Each of a drone's four rotor arms has a speed controller on a removable hatch in its belly. The thin plastic arm needs something for the hatch to screw to. 1,200 a year.

Measured from the hatch's centre and its inner face:
- Hatch: 98 mm long, 23 mm wide, held by two M2.5 x 6 screws on the centreline, 44.5 mm either way. It is 2.5 mm thick and is taken off often.
- The controller and its plugs go through with the hatch. They take up 39 mm either way in length and 6.8 mm to each side.
- The arm's inside is 28.2 mm wide with bottom corners of about 9.6 mm radius. Its floor lies 1.6 mm below the hatch's inner face and is cut away over 101 mm for the hatch.
- Carbon rods run along the arm 6.5 mm above the hatch's inner face.
- The hatch with controller weighs about 90 g and sees 3 g. It gets warm.

The load is under 3 N, but the screws are undone often, so the threads must last. I use a frame with a brass heat-set insert at each end, printed in PA12. Its flanks have to follow the arm's rounded corners, which a flat cut piece can't do.

The frame is 4.5 mm thick. That takes a 4 mm insert and stays 2 mm under the carbon rods. It is 106 mm long, so its ends reach past the cut in the arm's floor. Its sides are trimmed to the arm's inside, less a bond gap, and are glued along those curved flanks.

The opening is 80 x 15 mm. The controller with its plugs needs 78 x 13.6 mm, so it passes with about 0.7 mm a side. The end strips are 13 mm long and hold 3.5 mm holes for the inserts. The frame is symmetrical, so the same piece fits left and right arms.

The part in build123d (millimetres):

```python
"""Arm frame."""

import functools
import math
from build123d import *

SKIN_BOND = 0.19  # bond line on the free side of a formed skin
SEAM = 0.25  # gap at the end of a shell
FRONT_ROTOR_Y, REAR_ROTOR_Y = 358, -620
FRONT_HINGE, REAR_HINGE = (26, 271), (-343, 256)  # y and z of the joint faces
FRONT_ARM, REAR_ARM = FRONT_ROTOR_Y - FRONT_HINGE[0], REAR_HINGE[0] - REAR_ROTOR_Y
ARM_W, ARM_H, ARM_R, ARM_WALL = 31, 50, 11, 1.4
ARM_DIP, ARM_BELLY, FRONT_OVERHANG, REAR_OVERHANG = 14, -30, 28, 45
HINGE_T = 12
SINK = (23, 98, 2.5)
SINK_Z = -22
SINK_Y = 80
SINK_SCREWS = 89
SINK_OPENING = (15, 80)
SUBTRACT, INTERSECT = Mode.SUBTRACT, Mode.INTERSECT
SIDES = (1, -1)


def peg(d, a, b, mode=Mode.ADD):
    """A cylinder from a to b, on the piece being built."""
    way = Vector(b) - Vector(a)
    add(Solid.make_cylinder(d / 2, way.length, Plane(a, z_dir=way)), mode=mode)


def hole(d, a, b):
    peg(d, a, b, SUBTRACT)


def pad(plane, at, size, r, low, high, mode=Mode.ADD):
    """A rounded rectangle on that plane, raised from low to high, on the piece being built."""
    add(rounded_prism(plane, at, size, r, low, high), mode=mode)


def rounded_prism(plane, at, size, r, low, high):
    outline = Face.make_rect(*size)
    outline = outline.fillet_2d(r, outline.vertices()) if r else outline
    return Solid.extrude(plane.location * Pos(*at, low) * outline, plane.z_dir * (high - low))


def eased(rows, at):
    """The row at this station, on curves that pass through the given rows and never overshoot them."""
    rows = sorted(rows)
    rates = [[(v - u) / (b[0] - a[0]) for u, v in zip(a, b)] for a, b in zip(rows, rows[1:])]
    slopes = [rates[0], *([2 * p * q / (p + q) if p * q > 0 else 0 for p, q in zip(a, b)] for a, b in zip(rates, rates[1:])), rates[-1]]
    k = max(0, min(len(rows) - 2, sum(r[0] <= at for r in rows) - 1))
    h = rows[k + 1][0] - rows[k][0]
    t = (at - rows[k][0]) / h
    return [(1 + 2 * t) * (1 - t) ** 2 * a + t * (1 - t) ** 2 * h * p + t * t * (3 - 2 * t) * b + t * t * (t - 1) * h * q for a, b, p, q in zip(rows[k], rows[k + 1], slopes[k], slopes[k + 1])]


def inside(rows, at, depth, signs):
    """That row, so far under the surface; signs say which way each size moves."""
    row, before, after = (eased(rows, at + step) for step in (0, -0.5, 0.5))
    return [v + s * depth * math.hypot(1, b - a) for v, a, b, s in zip(row, before, after, signs)]


def steps(a, b, count):
    return [a + (b - a) * k / count for k in range(count + 1)]


def arch(plane, u0, u1, high, r, skirt):
    """A half shell's section with a flat crown, round shoulders and 1.5 degrees of draft."""
    draft = math.radians(1.5)
    reach = r / math.cos(draft) + (high - r) * math.tan(draft)
    sides = [[(u + s * (reach - r * math.cos(t)), high - r + r * math.sin(t)) for t in (draft, math.pi / 4, math.pi / 2)] for u, s in ((u0, 1), (u1, -1))]
    feet = [(u0 - skirt * math.tan(draft), -skirt), (u1 + skirt * math.tan(draft), -skirt)]
    edges = [Edge.make_line(feet[0], sides[0][0]), Edge.make_three_point_arc(*sides[0]), Edge.make_line(sides[0][2], sides[1][2]),
             Edge.make_three_point_arc(*sides[1][::-1]), Edge.make_line(sides[1][0], feet[1]), Edge.make_line(feet[1], feet[0])]
    return plane.location * Wire(edges)


def skirt(depth):
    return 3 + depth


def lofted(sections, ruled=False):
    return Solid.make_loft(sections, ruled)


SHELL_START = HINGE_T + SEAM


def arm_rows(length, overhang):
    return [(-5, -ARM_H / 2, ARM_H / 2), (length - 130, -ARM_H / 2, ARM_H / 2), (length - 95, -ARM_H / 2 - 1.5, ARM_H / 2 - 1), (length - 65, ARM_BELLY + 0.5, ARM_DIP + 4), (length - 38, ARM_BELLY, ARM_DIP), (length + overhang + 20, ARM_BELLY, ARM_DIP)]


def arm_size(rear):
    return (REAR_ARM, REAR_OVERHANG) if rear else (FRONT_ARM, FRONT_OVERHANG)


@functools.cache
def arm_tube(rear, depth=0, past=0):
    length, overhang = arm_size(rear)
    sections = []
    for y in steps(SHELL_START - past - depth, length + overhang + past + depth, 24):
        _, bottom, top = inside(arm_rows(length, overhang), y, depth, (0, 1, -1))
        sections.append(arch(Plane((0, y, 0), (0, 0, 1), (0, 1, 0)), bottom, top, ARM_W / 2 - depth, ARM_R - depth, skirt(depth) + 1))
    return lofted(sections)


SINK_SPOTS = [(0, end * SINK_SCREWS / 2) for end in SIDES]


def sink_frame(room):
    """Bonded into the belly round the hatch, with a heat-set insert at each end."""
    with BuildPart() as frame:
        pad(Plane.XY, (0, 0), (SINK[0] + 3, SINK[1] + 8), 2, 0, 4.5)
        add(room, mode=INTERSECT)
        pad(Plane.XY, (0, 0), SINK_OPENING, 1, -1, 6, SUBTRACT)
        for at in SINK_SPOTS:
            hole(3.5, (*at, -1), (*at, 6))
    return frame.part


half = Pos(0, -SINK_Y, -SINK_Z) * arm_tube(False, ARM_WALL + SKIN_BOND)
with BuildPart() as frame:
    add(sink_frame(half))
    split(bisect_by=Plane.YZ)
    mirror(about=Plane.YZ)

result = frame.part
```
